On a 40 t load deck, the top plate overhangs the main girder on each side. Short ribs under the overhang carry it. Each cart has 14, so 280 a year.

Measured from the girder's outer face and the plate's underside:
- Deck plate 16 mm thick, reaching 400 mm out.
- Girder 200 mm deep, a hollow section with its corners rounded to 16 mm.
- A side band, 190 mm deep, has its inner face at 230 mm. The rib joins both.
- Largest payload on one rib's stretch: 30 kN, centred 200 mm out.
- Four of the ribs stand behind the cart's lifting eyes, which are 350 mm out. The empty cart weighs 8 t, and two of its four eyes may have to carry it: 39 kN upward on one rib.
- With the deck raised and empty, a service prop may push up under a rib with 34.5 kN, about 90 mm out: 10.5 kN from the deck's weight and 24 kN from the pump, which drives the deck down. The prop expects the underside level with the girder's.
- A 6 mm cable with an M12 plug runs lengthwise through some of the ribs; one design must serve every place.
- Indoors, painted.

The rib works as the web of a bracket whose top flange is the deck plate. The payload's moment at the girder is 30 kN x 200 mm = 6 kNm. The crane asks more, 39 kN x 350 mm = 13.7 kNm, and the prop less, 34.5 kN x 90 mm = 3.1 kNm. With 300 mm of the plate acting along, a rib 10 mm thick and 200 deep has a section modulus of about 132 cm³ at its lower edge, so the stress is 46 MPa under the payload and 104 MPa on the crane. At the joint only the flat of the girder's side, 168 mm, holds the rib. With weld throats that add up to the rib's 10 mm, the section modulus there is about 113 cm³ and the stresses are 53 and 121 MPa, at most about a third of S355's yield strength.

The depth equals the girder's, which puts the lower edge where the prop expects it and gives a weld over the whole flat of the girder's side, 168 mm between its rounded corners. The length is the 230 mm between girder and band. All corners are square, so the piece fits either way round.

One 60 mm hole at mid-length passes the cable and its plug. It leaves 71 mm of steel below and 69 above, and lies 85 mm clear of the girder, where the moment is greatest.

S355 matches the parts it is welded to. Laser cutting makes outline and hole together.

The model, in build123d:

```python
"""Outer rib.

x = 0 is the rib's mid-length, 115 from the girder's outer face. y is the height above the floor with the deck down; the deck plate's underside is at 984.
"""

from build123d import *

HEIGHT = 1000
DECK_T = 16
DECK_UNDER = HEIGHT - DECK_T
BAND_X = 1090
BAND_T = 10
GIRDER = 200
GRID_LOW = DECK_UNDER - GIRDER
RIB_HOLE = 60
RIB_HOLE_Z = 885
LIFT_X = 750


def holes(diameter, points):
    """Round holes in the open sketch."""
    with Locations(*points):
        Circle(diameter / 2, mode=Mode.SUBTRACT)


length = BAND_X - BAND_T - LIFT_X - GIRDER / 2
ways = (0,)

with BuildPart() as part:
    with BuildSketch():
        with Locations((0, GRID_LOW)):
            Rectangle(length, GIRDER, align=(Align.CENTER, Align.MIN))
        holes(RIB_HOLE, [(x, RIB_HOLE_Z) for x in ways])
    extrude(amount=BAND_T)

result = part.part
```
